Behind the suction slot of a small cleaning robot, a strip must stop fine dust from passing under the body, so that the air can take it. It hangs through a slot 56.6 × 1.4 mm in the chassis floor, whose faces are 6 and 7.6 mm above the room's floor. A fixed clamp bar, 1.1 mm wide at its foot, runs along the slot's middle, 1.05 mm above the upper face. The robot weighs 500 g and has little pull to spare, so the strip must add no steady drag, yet pass over grit and floor joints without damage. Floors may be damp. 200,000 are made a year.

The strip must stand close to the floor and still give way, so it is injection moulded in soft TPE. Once clamped, its edge stops a nominal 0.2 to 0.35 mm above the floor: near enough to hold back most dust, but with no rubbing on a flat surface. The finest dust can still pass.

The blade is 56 mm wide and fills the slot with 0.3 mm to spare at each end. It tapers from 1.2 mm at the root to about 0.8 mm at the edge, so it bends most easily near the floor when it meets grit. The taper also frees it from the mould.

A flange 59 × 3.2 mm and 1.2 mm thick lies on the chassis and stops the strip falling through. The clamp bar presses the flange's middle down by 0.15 mm while its edges rest beside the slot, which holds it without adhesive or holes, so a worn strip can be changed.

The blade's length allows for the clamping. The bar presses over the open slot and can push the blade down by up to 0.15 mm, so an edge drawn at 0.2 mm could be left with only 0.05 mm and a risk of steady rubbing. The edge is therefore drawn 0.35 mm above the floor (`SCRAPER_Z`), so that it stays at least a nominal 0.2 mm clear once clamped.

The model, in CadQuery:

```python
"""Scraper."""

import cadquery as cq

WALL = 1.6
THIN = 1.2
UNDERSIDE = 6
FLOOR = UNDERSIDE + WALL
SCRAPER_WIDTH = 56
SCRAPER_Z = 0.35  # before clamping, which can lower the edge by 0.15


def level(z):
    return cq.Workplane("XY", origin=(0, 0, z))


scraper = level(FLOOR).rect(SCRAPER_WIDTH + 3, 3.2).extrude(THIN)
blade = level(FLOOR).rect(SCRAPER_WIDTH, THIN).extrude(SCRAPER_Z - FLOOR, taper=1.5)

result = scraper.union(blade)
```
